This plate closes the hub of an outdoor eight-rotor drone from above and carries its avionics; one is needed a year. It rests on clamps that keep it 30 mm above a similar lower plate. From the hub's centre, M3 bolts pass in pairs 32 mm apart across each diagonal arm, at radii of 46, 80, 112 and 146 mm, and singly at (±107, ±43) and (±118, ±43). A computer is screwed on from below with M3 at (-107, ±31) and (-71, ±31). Cables rise at (±95, -51) and at the centre through rubber grommets for a 12 mm hole and a 1.5 mm panel, with 16 mm lips. A 14 x 4 mm tenon with fully round ends comes up at (0, -57). Battery brackets stand at x = ±124.5. A hard landing pushes up with 470 N at a radius of 365 mm on each diagonal.

The two plates work as the skins of a beam, so stiffness counts and I take aluminium 6061-T6, 2.5 mm thick. A landing gives 470 x 365 = 172 N m. Over the 32.5 mm between the plates' middles that is 5.3 kN in each. Even if one 44 mm lobe took it all, less two bolt holes, it would see about 56 MPa, against 240 at yield.

The outline follows the arms: four lobes, whose notched sides lie 22 mm from the arm's axis, with straight flanks at x = ±124 that clear the battery brackets. The front and back are cut in to y = ±62, where no bolt needs metal.

It is routed from sheet in one setting. The grommets want a 1.5 mm panel, so each of the three cable holes gets an 18 mm spot face that leaves 1.5 mm. The tenon's slot is 0.4 mm larger each way and has round ends for the cutter. Tumbling takes the edges off near the leads, and black anodising follows.

CAD program (CadQuery, mm):

```python
"""Top plate."""

import math
import cadquery as cq

M3_CLEAR = 3.2
HUB_T = 2.5
ARM_ANGLES = (225, 315, 45, 135)  # front left, front right, rear right, rear left
BOLT_S = 16
ROOT_BOLTS = (46, 80)
LEG_BOLTS = (112, 146)
HUB_X, HUB_Y, HUB_NECK = 124, 62, 31
PASSES, PASS_D, PASS_SEAT = [(-95, -51), (95, -51)], 12, (18, 1.5)  # cables to the rails; each plate is spot-faced to the grommet's groove
HOLDER_T = 8
TENON_W = 14
TENON_T = 4
BRACKET_BOLT_X = 118
COMPUTER_X = -89
COMPUTER_SCREWS = (36, 62)
RAIL_BOLT_Y = 43
HANGER_X = 107
SIDES = (-1, 1)
sin, cos = lambda a: math.sin(math.radians(a)), lambda a: math.cos(math.radians(a))


def grid(size, x=0, y=0):
    return [(x + i * size[0] / 2, y + k * size[1] / 2) for i in SIDES for k in SIDES]


def on_arms(radii):
    return [(r * cos(a) - s * sin(a), r * sin(a) + s * cos(a)) for a in ARM_ANGLES for r in radii for s in (-BOLT_S, BOLT_S)]


HANGER_BOLTS, BRACKET_BOLTS = grid((2 * HANGER_X, 2 * RAIL_BOLT_Y)), grid((2 * BRACKET_BOLT_X, 2 * RAIL_BOLT_Y))


def hub_outline():
    tip = HUB_X - HUB_NECK
    corner = [(HUB_NECK, HUB_Y), (tip, HUB_X), (HUB_X, tip)]
    half = corner + [(x, -y) for x, y in reversed(corner)]
    return half + [(-x, -y) for x, y in half]


seat_d, seat_floor = PASS_SEAT

plate = (
    cq.Workplane("XY")
    .polyline(hub_outline())
    .close()
    .extrude(HUB_T)
    .edges("|Z")
    .fillet(4)
    .faces(">Z")
    .workplane(origin=(0, 0, 0))
    .pushPoints(on_arms(ROOT_BOLTS + LEG_BOLTS) + HANGER_BOLTS + BRACKET_BOLTS)
    .hole(M3_CLEAR)
    .pushPoints(grid(COMPUTER_SCREWS, COMPUTER_X))
    .hole(M3_CLEAR)
    .pushPoints(PASSES + [(0, 0)])
    .cboreHole(PASS_D, seat_d, HUB_T - seat_floor)
    .pushPoints([(0, -HUB_Y + HOLDER_T / 2 + 1)])
    .slot2D(TENON_W + 0.4, TENON_T + 0.4)  # takes the button holder's tenon
    .cutThruAll()
)

result = plate
```
